In each pole of a 200 A transfer switch, one conductor leads from the generator's cable lug to a fixed contact. Design that conductor.

Positions from the shaft axis, u up, v toward the door, in mm:
- Contact: a runner 16 wide with a 12 mm long tip is brazed on a flat that faces down at u 12.5; the tip's middle is at v 66.
- Lug: foot 24 × 21.5, on a face at v 81 toward the door, M8 screw at u 64. Tightening the cable twists the lug with 23 N m about that screw.
- Housing: side walls 27 apart, end wall at u 77.3. Two M4 screws at u 49, 12 apart, clamp the conductor. A key 5.4 wide at u 31 stands 2.3 out from the left wall.
- A voltage tab is screwed on with M4 at u 40.5.
- Current: 200 A continuous.
- Quantity: 6,000 a year.

Lug face and contact face stand at right angles, so one bend in a flat copper strip joins them. ETP copper 4 mm thick is cut with its holes, bent and silver plated.

The strip is 26.4 mm wide, 0.3 mm short of each housing wall. Its full section carries 1.9 A/mm². The two 4.5 mm screw holes lie in the current's path and leave 69.6 mm², or 2.9 A/mm².

The width also takes the lug's twist. Tightening turns the bar clockwise, seen from the door: its upper end presses on the right wall at u 77, and the notch's floor on the key's lower edge at u 28.3, since the key fills the notch's depth. 23 N m over these 48.7 mm makes about 470 N at each, so the small screws only clamp.

The bend has an inner radius of 4 mm and an outer one of 8. The short leg ends at v 59, which leaves a flat from 59 to 73 for the tip at 60 to 72. A notch 6 × 2 mm in the left edge takes the housing's key. The tab's M4 thread is tapped in the bar.

The part in build123d (millimetres):

```python
"""Generator bar."""

from build123d import *

CLEAR = {3: 3.4, 4: 4.5, 5: 5.5, 6: 6.6}  # clearance holes by thread
POLE_PITCH = 30
BARRIER = 3
BAR_PLAY = 0.3
ARM_NECK = 14
CONTACT_R = 66
TIP_L = 12
TIP_T = 2
BAR_W, BAR_T = POLE_PITCH - BARRIER - 2 * BAR_PLAY, 4  # located between the barriers; 1.9 A/mm2 at 200 A
RUNNER_T = 1.5
BAR_FACE = ARM_NECK / 2 + 2 * TIP_T + RUNNER_T  # from the closed arm's middle line
BAR_NOSE = CONTACT_R - TIP_L / 2 - 1
UTILITY_V, GENERATOR_V, LOAD_V = 17, 81, 5  # faces of the bars that the lugs sit on
UTILITY_LUG_U, GENERATOR_LUG_U, LOAD_LUG_U = -122.5, 64, 95.5
GENERATOR_TAB_U = 40.5
LOAD_NOSE = (32, 59)
LOAD_KEY_U = 56
BAR_KEY = (6, 2)
LUG_HOLE = 8.4
BAR_SCREW, BAR_SCREW_AT, BAR_SCREW_PITCH = (4, 16), 15, 12  # thread and length; from the lug's middle; across the bar
BAR_TAIL = 13
BAR_SEATS = [(UTILITY_LUG_U - BAR_SCREW_AT, UTILITY_V), (GENERATOR_LUG_U - BAR_SCREW_AT, GENERATOR_V), (LOAD_LUG_U + BAR_SCREW_AT, LOAD_V)]
TAB_THREAD = 4
LUG_SEATS = [(UTILITY_LUG_U, UTILITY_V), (GENERATOR_LUG_U, GENERATOR_V), (LOAD_LUG_U, LOAD_V)]
CHUTE_R = (71, 96)
CHUTE_WALL = 3
CHUTE_SCREWS = [(-97, 31), (27, CHUTE_R[1] - CHUTE_WALL)]  # u, and v of the seat
BAR_KEYS = [(CHUTE_SCREWS[0][0], UTILITY_V), (CHUTE_SCREWS[1][0] + 4, GENERATOR_V), (LOAD_KEY_U, LOAD_NOSE[1])]
UP = (Align.CENTER, Align.CENTER, Align.MIN)
DOWN = (Align.CENTER, Align.CENTER, Align.MAX)
CUT = Mode.SUBTRACT


def frame_at(origin, z, x):
    return Plane(origin=origin, x_dir=x, z_dir=z).location


def outline(points, radius=0):
    """A polygon that faces +z, with rounded corners."""
    turn = sum(a[0] * b[1] - a[1] * b[0] for a, b in zip(points, [*points[1:], points[0]]))
    with BuildSketch() as sketch:
        Polygon(*(points if turn > 0 else points[::-1]), align=None)
        if radius:
            fillet(sketch.vertices(), radius)
    return sketch.sketch


def corners(sketch, points):
    return [sketch.vertices().sort_by_distance((*point, 0))[0] for point in points]


def folded(points, thickness, radius):
    """Section of a bent strip: one face runs through the points, and the metal lies to their left."""
    path = [Vector(p) for p in points]
    ways = [(b - a).normalized() for a, b in zip(path, path[1:])]
    lefts = [Vector(-way.Y, way.X) for way in ways]
    mitres = [lefts[0], *((a + b) / (1 + a.dot(b)) for a, b in zip(lefts, lefts[1:])), lefts[-1]]
    other = [tuple(p + m * thickness)[:2] for p, m in zip(path, mitres)]
    with BuildSketch() as sketch:
        add(outline([*points, *other[::-1]]))
        for k in range(1, len(points) - 1):
            inner, outer = (points[k], other[k]) if ways[k - 1].cross(ways[k]).Z < 0 else (other[k], points[k])
            fillet(corners(sketch, [inner]), radius)
            fillet(corners(sketch, [outer]), radius + thickness)
    return sketch.sketch


def facing_door(u, v, w=0):
    """A place in the switch whose z points to the door and whose x points up."""
    return frame_at((u, v, w), (0, 1, 0), (1, 0, 0))


GENERATOR_PATH = [(GENERATOR_LUG_U + BAR_TAIL, GENERATOR_V), (BAR_FACE, GENERATOR_V), (BAR_FACE, BAR_NOSE)]
path = GENERATOR_PATH
lug = LUG_SEATS[1]
seat = BAR_SEATS[1]
key = BAR_KEYS[1]
tab = (GENERATOR_TAB_U, GENERATOR_V)

with BuildPart() as bar:
    extrude(folded(path, BAR_T, BAR_T), BAR_W / 2, both=True)
    with Locations(facing_door(*lug)):
        Cylinder(LUG_HOLE / 2, BAR_T, align=DOWN, mode=CUT)
    with Locations(facing_door(*seat)), GridLocations(0, BAR_SCREW_PITCH, 1, 2):
        Cylinder(CLEAR[BAR_SCREW[0]] / 2, BAR_T, align=DOWN, mode=CUT)
    with Locations((*key, -BAR_W / 2)):
        Box(BAR_KEY[0], 3 * BAR_T, BAR_KEY[1], align=UP, mode=CUT)
    if tab:
        with Locations(facing_door(*tab)):
            Cylinder(TAB_THREAD / 2, BAR_T, align=DOWN, mode=CUT)

result = bar.part
```
